The plastic fascia beside our autoclave's door needs a hold for its right side wall, low down, so that it can't be pulled off the cabinet there. Please design the piece that ties it to the steel front panel. One per machine, 300 a year.

Measure from the middle of the panel's front face, at bench height. The fascia's side wall is 3 mm ABS. Its inner face meets the panel 342 mm to the right and leans inward by 2° as it comes forward. An M5 screw enters through this wall from the right, 18 mm in front of the panel and 99 mm above the bench. By then the fascia is on, so nobody can reach behind the wall.

A 16 mm round post stands on the panel 300 mm to the right and 88 mm up; keep clear of it. Assume someone steadies the machine by the fascia, with 100 N sideways at the screw. Cleaning ethanol may seep in.

An angle with its own thread answers the blind side of the wall: no nut has to be held behind it. I take 5 mm DC01, laser cut, bent and tapped. It is powder coated together with the panel, after welding, with a plug in the thread. At a pitch of 0.8 mm, 5 mm gives the M5 screw six threads.

Both legs are 28 mm long and 20 mm wide. One lies flat on the front panel, where it is welded, and ends 6 mm short of the post. The other comes forward along the fascia. It is bent to 88° instead of 90° so that it follows the wall's 2° lean; a square bracket would pull the plastic out of shape as the screw tightens. A gap of 0.18 mm lets the fascia slide over it.

The bend is 10 mm in radius outside, so the screw at 18 mm is well onto the flat. Sideways, 100 N x 18 mm / (20 x 5² / 6) = 22 MPa, which is little for this steel.

The model, in build123d:

```python
"""Fascia bracket."""

from math import radians, tan
from build123d import *

X, Y, Z = Vector(1, 0, 0), Vector(0, 1, 0), Vector(0, 0, 1)
CUT = Mode.SUBTRACT


def at(x, y, z, way=Z, across=None):
    """A place whose z axis points along way."""
    return Plane((x, y, z), x_dir=across or (Y if abs(way.X) == 1 else X), z_dir=way).location


HALF = 345
BRACKET_T = 5
ABS_WALL = 3
DRAFT = 2
FASCIA_GAP = 0.18
M5 = 5
FASCIA_SCREW = Pos(HALF, 0, 99) * Rot(0, 0, -DRAFT) * at(0, -18, 0, X)


def rod(d, z0, z1, places=(Pos(),), mode=Mode.ADD):
    with Locations(*(place * Pos(0, 0, (z0 + z1) / 2) for place in places)):
        Cylinder(d / 2, abs(z1 - z0), mode=mode)


def holes(places, d, depth=8):
    rod(d, -depth, 0, places, CUT)


def strip(place, path, t, width, radius=None):
    """Bent sheet that lies to the left of path, extruded from place."""
    steps = [(Vector(b) - Vector(a)).normalized() for a, b in zip(path, path[1:])]
    lefts = [a.cross(b).Z > 0 for a, b in zip(steps, steps[1:])]
    other = [Vector(p) + Z.cross(a + b) * t / (1 + a.dot(b)) for p, a, b in zip(path, steps[:1] + steps, steps + steps[-1:])]
    with BuildSketch(place) as section:
        Polygon(*path, *other[::-1], align=None)
        for near, far, left in zip(path[1:], other[1:], lefts):
            for corner, outside in ((near, left), (far, not left)):
                fillet(section.vertices().sort_by_distance(corner)[0], (radius or t) + t * outside)
    extrude(section.sketch, width, dir=Plane(place).z_dir)


x = HALF - ABS_WALL - FASCIA_GAP
with BuildPart() as part:
    strip(Pos(0, 0, FASCIA_SCREW.position.Z - 10), [(x - 28 * tan(radians(DRAFT)), -28), (x, 0), (x - 28, 0)], BRACKET_T, 20)
    holes([FASCIA_SCREW], M5, 10)

result = part.part
```
